This conductor brings the inner end of a transformer's low-voltage winding out to the neutral bar. Three per unit, 300 a year.

- Datum: the coil's axis and lower end; the coil is 850 mm high. The lead leaves at the rear.
- The winding is aluminium sheet, 1 mm thick, from 25 to 825 mm high. Its whole edge joins the lead, which lies on a tube of 125 mm radius.
- The neutral bar is 80 mm high, centred at 975 mm, with its near face 250 mm from the axis. It has four 16 mm holes in a 40 mm square, for M12 bolts.
- Another lead runs rearward below, its top at 880 mm. Keep 20 mm from it.
- A steel clamp flange lies above, at 940 mm, up to 155 mm from the axis. Keep 20 mm from it too.
- Current: 1104 A continuously, 21 kA for 2 s. The neutral bar is braced separately.

The lead collects current along 800 mm of sheet and must then step out through a narrow space over the coil.

It is an 80 × 10 mm bar of aluminium 1350, which welds directly to the aluminium sheet. It carries 1104 / 800 = 1.4 A/mm². In a short, 26 A/mm² for 2 s warms it by about 4.5 × 10⁻⁸ × (26 × 10⁶)² × 2 / (2.4 × 10⁶) = 25 K.

The bar stands on the tube from 25 mm up, beside the full edge of the sheet. Two bends carry it outward between 900 and 910 mm. That leaves 20 mm to the lead below and 30 mm to the clamp above.

The bends have an inside radius of 25 mm. The second ends at 935 mm, just where the 80 mm flat for the neutral bar begins. Four 13.5 mm holes there are drilled in a jig on the coil, so that they line up. The long edges are rounded by 1.5 mm so that they do not cut the thin sheet wound over them.

The model, in CadQuery:

```python
"""LV start lead."""

import cadquery as cq

COIL_H = 850
END_MARGIN = 25
TUBE_R = 125
LV_BAR_W, LV_BAR_T = 80, 10
BAR_EDGE = 1.5  # radius of the edges
BAR_BEND = 3
LV_START_RISE = 55
LAP_END, LAP_PITCH, LAP_RISE = 20, 40, 125  # bar ends 40 to 80
NEUTRAL_Y = 250
CLEAR = {4: 4.5, 6: 7, 8: 9, 10: 11, 12: 13.5, 16: 18, 20: 22, 30: 33}
LAP_HALF = LAP_PITCH / 2 + LAP_END
LEAD_TOP = COIL_H + LAP_RISE + LAP_HALF

# The faces of the bar: upright on the tube, level step, upright at the lap
seat_in, seat_out = TUBE_R, TUBE_R + LV_BAR_T
lap_in, lap_out = NEUTRAL_Y - LV_BAR_T, NEUTRAL_Y
step_low = COIL_H + LV_START_RISE - LV_BAR_T / 2
step_high = step_low + LV_BAR_T
bend_radius = BAR_BEND * LV_BAR_T - LV_BAR_T / 2  # inside


def corners(*points):
    """Selects the edges across the bar at points in y and z."""
    first, second = [cq.selectors.NearestToPointSelector((0, y, z)) for y, z in points]
    return first + second


# Welded along the whole end of the sheet; it steps out over the coils to its lap.
blank = (
    cq.Workplane("YZ")
    .polyline(
        [
            (seat_in, END_MARGIN),
            (seat_out, END_MARGIN),
            (seat_out, step_low),
            (lap_out, step_low),
            (lap_out, LEAD_TOP),
            (lap_in, LEAD_TOP),
            (lap_in, step_high),
            (seat_in, step_high),
        ]
    )
    .close()
    .extrude(LV_BAR_W / 2, both=True)
    .edges("|X")
    .edges(corners((seat_out, step_low), (lap_in, step_high)))
    .fillet(bend_radius)
    .edges("|X")
    .edges(corners((seat_in, step_high), (lap_out, step_low)))
    .fillet(bend_radius + LV_BAR_T)
)

# Round the long edges, not those of the two ends
blank = blank.faces("<X or >X").edges("not (<Z or >Z)").fillet(BAR_EDGE)

holes = (
    cq.Workplane("XZ", origin=(0, NEUTRAL_Y, COIL_H + LAP_RISE))
    .rarray(LAP_PITCH, LAP_PITCH, 2, 2)
    .circle(CLEAR[12] / 2)
    .extrude(2 * LV_BAR_T, both=True)
)

result = blank.cut(holes)
```
